- Sits inside the hollow wall of a fan ring, where the ring is screwed to its support, and keeps the wall from being crushed.
- The wall has two 0.6 mm aluminium skins with 25.2 mm between them.
- Two 25 mm tube hoops close the wall at top and bottom, their centres 85.5 mm above and below the ring's mid-plane.
- Three M5 screws cross the wall at each post, 60 and 22 mm above mid-plane and 36 mm below it.
- Each screw is tightened fully and also carries up to 400 N from the fan's thrust.
- The post is glued in before the outer skin goes on, and can't be reached afterwards.
- Every gram in the ring counts.
- Eight a year.

Tightened screws would pull the thin skins together, so the post has to be a solid spacer from skin to skin. It is 25 mm deep, which leaves 0.1 mm for glue on each side.

I cut it by laser from 10 mm 6061 plate. The cut outline then gives the 25 mm depth, and the 10 mm thickness leaves 2.25 mm on each side of a 5.5 mm screw hole. The three holes are drilled across afterwards, through the cut edges.

The post is 156 mm tall. Each end is hollowed to a 12.6 mm radius, so it straddles a hoop and finds its own height while the glue sets.

Three slots, 10 mm wide, lie clear of the screw holes and save about 18 g a post without weakening the metal round a screw. Tumbling takes off the burrs.

The model, in FreeCAD:

```python
"""Ring post, drawn lying flat: X runs outward through the wall, and Y is the height above the ring's mid-plane."""

import FreeCAD as App
import Part
from FreeCAD import Vector

RING_H = 196
BOND = 0.1
LIP_D = 25
LIP_Z = (RING_H - LIP_D) / 2
RING_SCREW_Z = (60, 22, -36)
POST_T, POST_H, POST_SLOT, POST_SLOTS = 10, 156, 10, [(-54, 18), (-7, 36), (41, 18)]
CLEAR = {3: 3.4, 4: 4.5, 5: 5.5, 6: 6.6, 8: 9}


def slot(z, length):
    r = POST_SLOT / 2
    low, high = z - length / 2 + r, z + length / 2 - r
    wire = Part.Wire([
        Part.LineSegment(Vector(r, low, 0), Vector(r, high, 0)).toShape(),
        Part.Arc(Vector(r, high, 0), Vector(0, high + r, 0), Vector(-r, high, 0)).toShape(),
        Part.LineSegment(Vector(-r, high, 0), Vector(-r, low, 0)).toShape(),
        Part.Arc(Vector(-r, low, 0), Vector(0, low - r, 0), Vector(r, low, 0)).toShape(),
    ])
    return Part.Face(wire).extrude(Vector(0, 0, POST_T))


POST_HOLES = [Vector(LIP_D / 2, z, POST_T / 2) for z in RING_SCREW_Z]

lips = [Part.makeCylinder(LIP_D / 2 + BOND, POST_T, Vector(0, y, 0)) for y in (-LIP_Z, LIP_Z)]
slots = [slot(z, length) for z, length in POST_SLOTS]
holes = [Part.makeCylinder(CLEAR[5] / 2, LIP_D, place, Vector(-1, 0, 0)) for place in POST_HOLES]

post = Part.makeBox(LIP_D, POST_H, POST_T, Vector(-LIP_D / 2, -POST_H / 2, 0))
post = post.cut(lips + slots + holes)

result = post
Part.show(result)
```
